Joins motor adapter, screw bearings and rail of a linear stage. Datum: screw axis and front face; depths run back from that face.

- Adapter: spigot 29.95 x 2; four M3 on a 40 circle, 30 degrees off level
- Coupling: 26 diameter, depth 7.5 to 37.5, fitted from the front; clamp screws at 11 and 34, tightened from above
- Locknut: 17 diameter, to 44.5; set screw at 41, from above
- Bearing pair: 22 outside, depth 46 to 60; 537 N thrust
- Bearing retainer: 34 x 32 x 5, back at 62, recess 24.8 x 3; four M3 at ±12.5, ±10.5
- Rail at 62: M4 x 14 screws at ±25, 7 and 17.5 below; 3 mm dowels at ±26, 12.25 below; 0.1 sideways adjustment
- Two 8 mm buffer cords at ±23.5, 12 above, pressed in
- Cover: underside 21 above; M3 at ±12, depth 53.2
- Machine bed: 23 below
- 1,500 a year

The shape follows from what must be reached. Milling from 6061 bar on six sides suits 1,500 a year without casting tools, and anodising with the seats masked keeps the fits.

The body is 59 x 43 x 62 mm, with its underside 1 mm clear of the bed. A top window 34.5 mm long opens onto the coupling and locknut screws. Below it the well is 38 mm wide, 6 mm clear of the coupling on each side.

One bore holds both bearings, so they share an axis, against a 2 mm lip. It ends 0.5 mm short of the rear ring's face, so the retainer clamps the ring and not the housing.

Side recesses leave a 6 mm flange for the rail screws, and four 4 mm holes in the front face admit a long ball-end key. Dowel holes of 3.3 mm allow 0.15 mm of adjustment. The recesses leave only 2 mm of wall beside the well.

The part in FreeCAD (millimetres):

```python
"""Motor housing."""

from math import cos, radians, sin
import FreeCAD as App
import Part
from FreeCAD import Vector

AXIS_H = 23
LEAD_IN = 0.5
EDGE = 0.3
PITCH = {2.5: 0.45, 3: 0.5, 4: 0.7, 5: 0.8}
CLEAR = {2.5: 2.9, 3: 3.4, 4: 4.5, 5: 5.5}
TAP_RUN_OUT = 2  # pitches of drilled hole under a blind thread
END_SCREW_X = 25
END_SCREW_YS = (-17.5, -7)
END_SCREWS = [(side * END_SCREW_X, y) for side in (-1, 1) for y in END_SCREW_YS]
DOWEL_X = 26
DOWELS = [(side * DOWEL_X, sum(END_SCREW_YS) / 2) for side in (-1, 1)]
DOWEL_SLIP = 3.3
END_FLANGE_T = 6
BODY_W, BODY_TOP, BODY_BOTTOM, BODY_CHAMFER = 59, 21, -22, 0.8
HOUSING_L, HOUSING_BORE, FACE_CHAMFER = 62, 30, 0.4
ACCESS_D, ACCESS_HOLES = 4, [(x, y) for x in (-26, 26) for y in (-18, -6)]
WINDOW_W, WINDOW_FROM, WINDOW_TO = 40, 9.5, 44
WINDOW_R, WINDOW_DEPTH = 1.6, 15  # round corners
WELL_W, WELL_R, WELL_FLOOR = 38, 6.5, -17
RECESS_X, RECESS_TOP, RECESS_R = 21, 2.5, 4.5
ADAPTER_PCD = 40
ADAPTER_THREAD = 6
ADAPTER_SCREWS = [(ADAPTER_PCD / 2 * cos(radians(a)), ADAPTER_PCD / 2 * sin(radians(a))) for a in (30, 150, 210, 330)]
FIXED_OD = 22
FIXED_W = 7
FIXED_Y, SEAT_LIP_D, SEAT_RIM_D = 46, 19, 24.4  # one bore holds both bearings; its rim stands up in the retainer's pocket, and pilots the retainer
SHOULDER_Y = FIXED_Y + 2 * FIXED_W
RETAINER_W = 34
RETAINER_H = 32
RETAINER_T = 5
RETAINER_R = 4.5
RETAINER_THREAD = 7
RETAINER_Y, RETAINER_GAP = HOUSING_L - RETAINER_T, 0.5  # it lies flush in a pocket, and stands off its floor, so that its screws clamp the outer rings
RETAINER_POCKET = RETAINER_T + RETAINER_GAP
RETAINER_RECESS = SHOULDER_Y - RETAINER_Y
RETAINER_SCREWS = [(x, y) for x in (-12.5, 12.5) for y in (-10.5, 10.5)]
BUFFER_SEAT = 4
BUFFER_SEAT_D = 7.5
BUFFERS = [(-23.5, 12), (23.5, 12)]
COVER_Y = 49.5
COVER_SCREW_X, COVER_SCREW_IN, COVER_THREAD = 12, 3.7, 6
X, Y, Z = Vector(1, 0, 0), Vector(0, 1, 0), Vector(0, 0, 1)


def rounded_box(length, width, height, corner, axis, radius):
    """A box with its edges along the axis rounded."""
    box = Part.makeBox(length, width, height, corner)
    edges = [e for e in box.Edges if abs(e.tangentAt(e.FirstParameter).dot(axis)) > 0.5]
    return box.makeFillet(radius, edges)


def blind_thread(d, depth, mouth, inward):
    """A tapped hole and the run-out that is drilled under it."""
    return [
        Part.makeCylinder(d / 2, depth, mouth, inward),
        Part.makeCylinder((d - PITCH[d]) / 2, depth + TAP_RUN_OUT * PITCH[d], mouth, inward),
    ]


def led_in_hole(d, depth, mouth, inward, lead_in=EDGE):
    """A seat with a chamfer at its mouth."""
    return [
        Part.makeCylinder(d / 2, depth, mouth, inward),
        Part.makeCone(d / 2 + lead_in, d / 2 - lead_in, 2 * lead_in, mouth, inward),
    ]


def body_outline(width, corner):
    x = width / 2
    points = [
        Vector(-x + corner, BODY_BOTTOM, 0),
        Vector(x - corner, BODY_BOTTOM, 0),
        Vector(x, BODY_BOTTOM + corner, 0),
        Vector(x, BODY_TOP - corner, 0),
        Vector(x - corner, BODY_TOP, 0),
        Vector(-x + corner, BODY_TOP, 0),
        Vector(-x, BODY_TOP - corner, 0),
        Vector(-x, BODY_BOTTOM + corner, 0),
    ]
    return Part.Face(Part.makePolygon(points + points[:1]))


housing = body_outline(BODY_W, BODY_CHAMFER).extrude(Vector(0, 0, -HOUSING_L))
housing = housing.makeChamfer(FACE_CHAMFER, [e for e in housing.Edges if abs(e.CenterOfMass.z) < 1e-6])

cuts = []
for width, radius, depth in ((WINDOW_W, WINDOW_R, WINDOW_DEPTH), (WELL_W, WELL_R, BODY_TOP - WELL_FLOOR)):
    corner = Vector(-width / 2, BODY_TOP - depth, -WINDOW_TO)
    cuts.append(rounded_box(width, depth, WINDOW_TO - WINDOW_FROM, corner, Y, radius))
# Side recesses for the heads of the rail screws
for x in (-RECESS_X - BODY_W / 2, RECESS_X):
    corner = Vector(x, RECESS_TOP - 2 * AXIS_H, END_FLANGE_T - HOUSING_L)
    cuts.append(rounded_box(BODY_W / 2, 2 * AXIS_H, HOUSING_L - END_FLANGE_T - WINDOW_FROM, corner, X, RECESS_R))
cuts += led_in_hole(HOUSING_BORE, WINDOW_FROM + 1, Vector(0, 0, 0), -Z, LEAD_IN)
for x, y in ADAPTER_SCREWS:
    cuts += blind_thread(3, ADAPTER_THREAD, Vector(x, y, 0), -Z)
# A long ball-end key reaches the rail screws through the face, and a bent one from the side
for x, y in ACCESS_HOLES:
    cuts.append(Part.makeCylinder(ACCESS_D / 2, WINDOW_FROM + RECESS_R, Vector(x, y, 0), -Z))

# The retainer's pocket, around the rim of the bearing seat
pocket_w, pocket_h = RETAINER_W + 2 * RETAINER_GAP, RETAINER_H + 2 * RETAINER_GAP
pocket_floor = RETAINER_POCKET - HOUSING_L
pocket = rounded_box(
    pocket_w, pocket_h, RETAINER_POCKET, Vector(-pocket_w / 2, -pocket_h / 2, -HOUSING_L), Z, RETAINER_R + RETAINER_GAP
)
rim = Part.makeCylinder(SEAT_RIM_D / 2, RETAINER_RECESS, Vector(0, 0, pocket_floor), -Z)
cuts.append(pocket.cut(rim))
for x, y in RETAINER_SCREWS:
    cuts += blind_thread(3, RETAINER_THREAD, Vector(x, y, pocket_floor), Z)

seat_mouth = Vector(0, 0, RETAINER_GAP - SHOULDER_Y)
cuts += led_in_hole(FIXED_OD, 2 * FIXED_W - RETAINER_GAP, seat_mouth, Z)
cuts.append(Part.makeCylinder(SEAT_LIP_D / 2, SHOULDER_Y - WINDOW_TO, seat_mouth, Z))

for x, y in BUFFERS:
    cuts += led_in_hole(BUFFER_SEAT_D, BUFFER_SEAT, Vector(x, y, -HOUSING_L), Z, LEAD_IN)
for x, y in END_SCREWS:
    cuts.append(Part.makeCylinder(CLEAR[4] / 2, END_FLANGE_T + RECESS_R, Vector(x, y, -HOUSING_L), Z))
for x, y in DOWELS:
    cuts += led_in_hole(DOWEL_SLIP, END_FLANGE_T, Vector(x, y, -HOUSING_L), Z)
for side in (-1, 1):
    cuts += blind_thread(3, COVER_THREAD, Vector(side * COVER_SCREW_X, BODY_TOP, -COVER_Y - COVER_SCREW_IN), -Y)

for tool in cuts:
    housing = housing.cut(tool)

result = housing.removeSplitter()
Part.show(result)
```
